- Left side of a disc loader's chassis: it sets recorder, lifter, guide and feeder to each other. 3,000 a year.
- Datum: x from the disc axis, z from the desk. Inner face at y 73, against the recorder.
- Recorder: M3 at x −116.4 and −195.6, z 103.8; adjustable ±1.5 along x.
- Bushes, 5.5 outside: (−235, z 129) and (0, z 97).
- On top, z 144: M3 at x −180, −158, −122, 45, and a 4 mm peg at x −100, all at y 66.5. The peg fixes x only.
- Floor, z 45.5: M3 at x −185, −10, y 66.5.
- The guide's 4 mm stop peg swings 24 mm behind its pivot, 24° up and 30° down.
- Sensors outside: slotted switch at (28, z 97), its rivet at (18.5, z 97); beams at (37, z 121) and (48, z 112), their M3 at (37, z 130.5) and (48, z 102.5).
- Leads: a grommet in a 12.7 mm hole at (−152, z 64).
- Keep clear: an arm at x −225 to −195 above z 132; its front end and jaw at x −56 to 29 above z 112.5.
- Load: half of 16 N of discs.

The load is small; what counts is that every pivot and seat keeps its place. Cutting all the upright face's holes in one laser pass does that, in 1 mm galvanised steel that needs no paint. A laser holds about 0.1 mm, too coarse for a pressed bush, so the two bush holes are cut at 5.3 mm and reamed to 5.5 H7. At 3,000 a year a press die would cost more than it saves.

Flanges 14 mm wide fold inward at the top, for feeder and bridge, and as two feet below. One millimetre of steel gives an M3 screw only two threads, so clinch nuts go into 4.2 mm holes.

The recorder's holes are 7 mm slots, which let it slide 2 mm either way before it is tightened. The peg's slot is tight along x and long across, so it sets x without fighting the fold's tolerance.

One window's ends stop the guide's peg at 24° and 30°. The top edge drops to z 128 for the arm and to z 112 for the jaw, and the top flange is left out there. Larger windows take out weight.

The model, in CadQuery:

```python
"""Left plate."""

from math import cos, radians, sin
import cadquery as cq

WALL = 2.5
BASE_Z = 43
FLOOR_Z = BASE_Z + WALL
DRIVE_X = -69
DRIVE_Z = 82
DRIVE_HALF = 73
DRIVE_HOLES_X, DRIVE_HOLES_Z = (DRIVE_X - 47.4, DRIVE_X - 47.4 - 79.2), DRIVE_Z + 21.8
SHEET, BEND_R, FLANGE_W, NUT_HOLE = 1.0, 1.0, 14, 4.2
PLATE_Y, PLATE_X, PLATE_LOW_Z, PLATE_TOP_Z = DRIVE_HALF, (-242.5, 55), 53, 144
PLATE_OUT = PLATE_Y + SHEET
FLANGE_Y = 66.5
TOP_FLANGES, FEET_X, FOOT_W = ((-189, -66), (31, 55)), (-185, -10), 24
ARM_NOTCH, PIVOT_EAR_Z, JAW_NOTCH_Z = (-226, 128), 137, 112
DATUM_X = -100
DATUM_SLOT = (5.1, 4.1)
DRIVE_SLOT = (7, 3.2)  # length, width; the recorder is tightened last, with a gauge plug down through the feeder's opening into its open tray
PLATE_WINDOWS = ((-219, 73, 28, 24), (-77, 76, 58, 32), (-156, 112, 58, 36), (-90, 117, 30, 30), (-219, 106, 28, 24))  # x, z, length, height
BUSH_D = 5.5
GROMMET_AT = (-152, 64)
GROMMET_HOLE = 12.7
FEEDER_SCREWS = [(x, FLANGE_Y) for x in (-122, 45)]
YOKE_X = -235
YOKE_Z = 129
BRIDGE_SCREWS = [(x, FLANGE_Y) for x in (-180, -158)]
GUIDE_Z = 97
ACCEPT = 24
REJECT = 30
GUIDE_FLAG_X = 28
PEG_R = 24
PEG_D = 4
SLOT_HEAD = (12.3, 6.4)
SENSOR_SCREW_X = 9.5
RIVET_HOLE = 3.2
LENS_HOLE = 4
LEVEL_SENSOR, TRAY_BEAM = (GUIDE_FLAG_X, GUIDE_Z, 180), (48, 112, -90)  # x, z, way to the screw
BEAMS = [(37, 121, 90), TRAY_BEAM]  # the first runs aslant, and the lifted disc breaks it
BEND_OUT = BEND_R + SHEET


def polar(radius, angle, about=(0, 0)):
    return (about[0] + radius * cos(radians(angle)), about[1] + radius * sin(radians(angle)))


def folded(length, reach, thick=SHEET, radius=BEND_R):
    """A bend and its flange: it leaves a sheet that ends at z = 0 between y = -thick and 0, and turns toward -y. It runs along x."""
    outer = radius + thick
    return (
        cq.Workplane("YZ")
        .moveTo(0, 0)
        .threePointArc(polar(outer, 45, (-outer, 0)), (-outer, outer))
        .lineTo(-reach, outer)
        .lineTo(-reach, radius)
        .lineTo(-outer, radius)
        .threePointArc(polar(radius, 45, (-outer, 0)), (-thick, 0))
        .close()
        .extrude(length / 2, both=True)
    )


def window(x, z, length, high, radius):
    """A cutter for a window with rounded corners in the plate."""
    return (
        cq.Workplane("XY")
        .box(length, 3 * SHEET, high)
        .edges("|Y")
        .fillet(radius)
        .translate((x, PLATE_Y + SHEET / 2, z))
    )


def plate_view(top, foot):
    """The side plate, with its flanges running out to the heights top and foot. The jaw passes between the flanges."""
    feet = [p for x in FEET_X for p in ((x - FOOT_W / 2, PLATE_LOW_Z), (x - FOOT_W / 2, foot), (x + FOOT_W / 2, foot), (x + FOOT_W / 2, PLATE_LOW_Z))]
    (rear0, rear1), (front0, front1) = TOP_FLANGES
    rim = [(PLATE_X[0], PLATE_LOW_Z), *feet, (PLATE_X[1], PLATE_LOW_Z), (front1, top), (front0, top), (front0, JAW_NOTCH_Z), (rear1, JAW_NOTCH_Z), (rear1, top),
           (rear0, top), (rear0, ARM_NOTCH[1]), ARM_NOTCH, (ARM_NOTCH[0], PIVOT_EAR_Z), (PLATE_X[0], PIVOT_EAR_Z)]
    side = cq.Workplane("XZ", origin=(0, PLATE_OUT, 0))
    plate = (
        side.polyline(rim)
        .close()
        .extrude(SHEET)
        .edges("|Y")
        .filter(lambda e: foot + 0.1 < e.Center().z < top - 0.1)
        .fillet(2)
    )
    for x, z, length, high in PLATE_WINDOWS:
        plate = plate.cut(window(x, z, length, high, 5))

    # the ends of this window stop the guide's peg
    high, low = GUIDE_Z + PEG_R * sin(radians(ACCEPT)) + PEG_D / 2, GUIDE_Z - PEG_R * sin(radians(REJECT)) - PEG_D / 2
    plate = plate.cut(window(3 - PEG_R, (low + high) / 2, 12, high - low, 2))

    # the window for a slot sensor's head and the hole for its rivet
    plate = plate.cut(window(*LEVEL_SENSOR[:2], SLOT_HEAD[0] + 0.4, SLOT_HEAD[1] + 0.4, 0.3))
    rivet = polar(SENSOR_SCREW_X, LEVEL_SENSOR[2], LEVEL_SENSOR[:2])

    slots = side.pushPoints([(x, DRIVE_HOLES_Z) for x in DRIVE_HOLES_X]).slot2D(*DRIVE_SLOT).extrude(SHEET)
    plate = plate.cut(slots)
    holes = [
        ([GROMMET_AT], GROMMET_HOLE),
        ([(YOKE_X, YOKE_Z), (0, GUIDE_Z)], BUSH_D),
        ([polar(SENSOR_SCREW_X, way, (x, z)) for x, z, way in BEAMS], NUT_HOLE),
        ([(x, z) for x, z, _ in BEAMS], LENS_HOLE),
        ([rivet], RIVET_HOLE),
    ]
    for points, d in holes:
        cutter = cq.Workplane("XZ", origin=(0, PLATE_OUT, 0)).pushPoints(points).circle(d / 2).extrude(SHEET)
        plate = plate.cut(cutter)
    return plate


def make_left_plate():
    top, foot = PLATE_TOP_Z - BEND_OUT, FLOOR_Z + BEND_OUT
    plate = plate_view(top, foot)
    for x0, x1 in TOP_FLANGES:
        plate = plate.union(folded(x1 - x0, FLANGE_W).translate(((x0 + x1) / 2, PLATE_OUT, top)))
    for x in FEET_X:
        flange = folded(FOOT_W, FLANGE_W).rotate((0, 0, 0), (0, 1, 0), 180)
        plate = plate.union(flange.translate((x, PLATE_OUT, foot)))

    top_holes = (
        cq.Workplane("XY", origin=(0, 0, top))
        .pushPoints(FEEDER_SCREWS + BRIDGE_SCREWS)
        .circle(NUT_HOLE / 2)
        .extrude(BEND_OUT)
    )
    foot_holes = (
        cq.Workplane("XY", origin=(0, 0, FLOOR_Z))
        .pushPoints([(x, FLANGE_Y) for x in FEET_X])
        .circle(NUT_HOLE / 2)
        .extrude(BEND_OUT)
    )
    datum = cq.Workplane("XY", origin=(DATUM_X, FLANGE_Y, top)).slot2D(*DATUM_SLOT, 90).extrude(BEND_OUT)
    return plate.cut(top_holes).cut(foot_holes).cut(datum)


result = make_left_plate()
```
